Needed 120 times a year: the piece that hangs a servomotor beside a reducer in a robot's dry mast and lets its belt be tightened. Taking the reducer's axis and the lower ends of its four pillars as datum, the pillars have M4 threads 32.5 mm to front and rear and 56.3 to each side. The motor's axis lies 57 mm to the rear, adjustable from 55.5 to 58; it has a 60 mm square flange, a 50 mm pilot, M5 screws on a 70 mm circle and a 30 mm shaft, whose upper 20 mm must stand above the datum for a pulley 47 mm across, and the motor must drop out downward with that pulley on. Its screws come from below and go into two tapped bars that lie on top of the plate, two screws in each. A cable sleeve with a 26 mm foot stands on the reducer's axis and must be held still; belt pull reaches about 160 N at peak torque.

The plate must hold motor and sleeve parallel to the reducer, so I mill both seats in one set-up from 6061-T6 plate, 15 mm thick.

With a 30 mm shaft and 20 mm wanted above the datum, the motor's flange must sit 10 mm below it. A pocket 5 mm deep in the underside gives that seat. The pilot's slot is 50.1 mm wide and the screw slots 5.5 mm, all with 2.5 mm of travel for fitting and tightening the belt. The pulley, 47 mm across, passes down through the pilot's slot, so the motor comes out without disturbing it.

The sleeve stands in a 26.06 mm bore. Between the two pillars away from the motor, the edge is cut back to 23 mm from the axis. The thread from there to the bore is then only 10 mm long, and a short M5 set screw holds the sleeve.

The part in OpenSCAD (millimetres):

```openscad
// Turn motor plate. Also holds the cable sleeve.

$fn = 96;
eps = 0.01;

CLEARANCE_4 = 4.5;
CLEARANCE_5 = 5.5;
PILOT_PLAY = 0.06;  // on diameter, added to the bore
LEAD_IN = 0.5;
DRIVE_PULLEY_L = 20;
TURN_CENTRES = 57;
MOTOR_SLIDE = [-1.5, 1];  // from there, to fit and to tension the belt

MOTOR_SQUARE = 60;
MOTOR_PILOT = 50;
MOTOR_SHAFT_L = 30;
MOTOR_BOLT_R = 35;
UNIT_FLANGE = 110;

MOTOR_PLATE_T = 15;
MOTOR_PLATE_NOTCH = 24;
PILLAR_OUT = 10;
PILLAR_ANGLES = [60, 120, 240, 300];
SLEEVE_STEP = 26;
SLEEVE_SCREW_X = -SLEEVE_STEP / 2 - 10;
SLEEVE_SCREW = 5;
SLEEVE_SCREW_DEPTH = 11;

pillar_r = UNIT_FLANGE / 2 + PILLAR_OUT;

// What is left of the motor plate under the pulley.
motor_seat = MOTOR_SHAFT_L - DRIVE_PULLEY_L;


// A closed outline from its +y half.
function symmetric(half) = concat(
    half,
    [for (i = [len(half) - 1 : -1 : 0]) [half[i][0], -half[i][1], half[i][2]]]
);

function xy(c) = [c[0], c[1]];
function unit(v) = v / norm(v);

// The arc that rounds a square corner p between its neighbours a and b.
function rounded(a, p, b, r) =
    let (u = unit(a - p), v = unit(b - p), centre = p + r * (u + v), steps = $fn / 4)
    [for (i = [0 : steps])
        centre - r * (v * cos(90 * i / steps) + u * sin(90 * i / steps))];

// A sketch through square corners [x, y, radius].
module outline(corners) {
    n = len(corners);
    polygon([
        for (i = [0 : n - 1])
            each rounded(xy(corners[(i + n - 1) % n]), xy(corners[i]),
                         xy(corners[(i + 1) % n]), corners[i][2])
    ]);
}

module rectangle(x0, x1, y0, y1, radius) {
    outline([[x0, y0, radius], [x1, y0, radius], [x1, y1, radius], [x0, y1, radius]]);
}

// A hole through the plate.
module drilled(diameter) {
    translate([0, 0, -MOTOR_PLATE_T - eps])
        cylinder(d = diameter, h = MOTOR_PLATE_T + 2 * eps);
}

// A hole through the plate, drawn out along the motor's slide.
module slot(width) {
    hull()
        for (end = MOTOR_SLIDE)
            translate([end, 0, 0]) drilled(width);
}

// Hangs under a reducer on four pillars and holds the motor in slots;
// notch_x: where it ends between the two pillars away from the motor.
module motor_plate(centres, notch_x) {
    x = pillar_r * cos(PILLAR_ANGLES[0]) + 11;
    y = pillar_r * sin(PILLAR_ANGLES[0]) + 11;
    half = MOTOR_SQUARE / 2 + 1.5;
    plan = symmetric([
        [centres + half, half, 6],
        [x, half, 6],
        [x, y, 9],
        [-x, y, 9],
        [-x, MOTOR_PLATE_NOTCH, 6],
        [notch_x, MOTOR_PLATE_NOTCH, 4.2]
    ]);

    difference() {
        translate([0, 0, -MOTOR_PLATE_T])
            linear_extrude(MOTOR_PLATE_T) outline(plan);

        translate([0, 0, -MOTOR_PLATE_T - eps])
            linear_extrude(MOTOR_PLATE_T - motor_seat + eps)
                rectangle(centres + MOTOR_SLIDE[0] - half, centres + half + 10,
                          -half - 1.5, half + 1.5, 4.5);

        translate([centres, 0, 0]) {
            slot(MOTOR_PILOT + 0.1);
            for (a = [45 : 90 : 315])
                translate([MOTOR_BOLT_R * cos(a), MOTOR_BOLT_R * sin(a), 0])
                    slot(CLEARANCE_5);
        }
    }
}

module sleeve_bore() {
    diameter = SLEEVE_STEP + PILOT_PLAY;
    drilled(diameter);
    translate([0, 0, -LEAD_IN])
        cylinder(r1 = diameter / 2, r2 = diameter / 2 + LEAD_IN + eps, h = LEAD_IN + eps);
}


difference() {
    motor_plate(TURN_CENTRES, SLEEVE_SCREW_X);

    sleeve_bore();

    for (a = PILLAR_ANGLES)
        translate([pillar_r * cos(a), pillar_r * sin(a), 0])
            drilled(CLEARANCE_4);

    // Threads stand at their major diameter
    translate([SLEEVE_SCREW_X - eps, 0, -MOTOR_PLATE_T / 2])
        rotate([0, 90, 0])
            cylinder(d = SLEEVE_SCREW, h = SLEEVE_SCREW_DEPTH + eps);
}
```
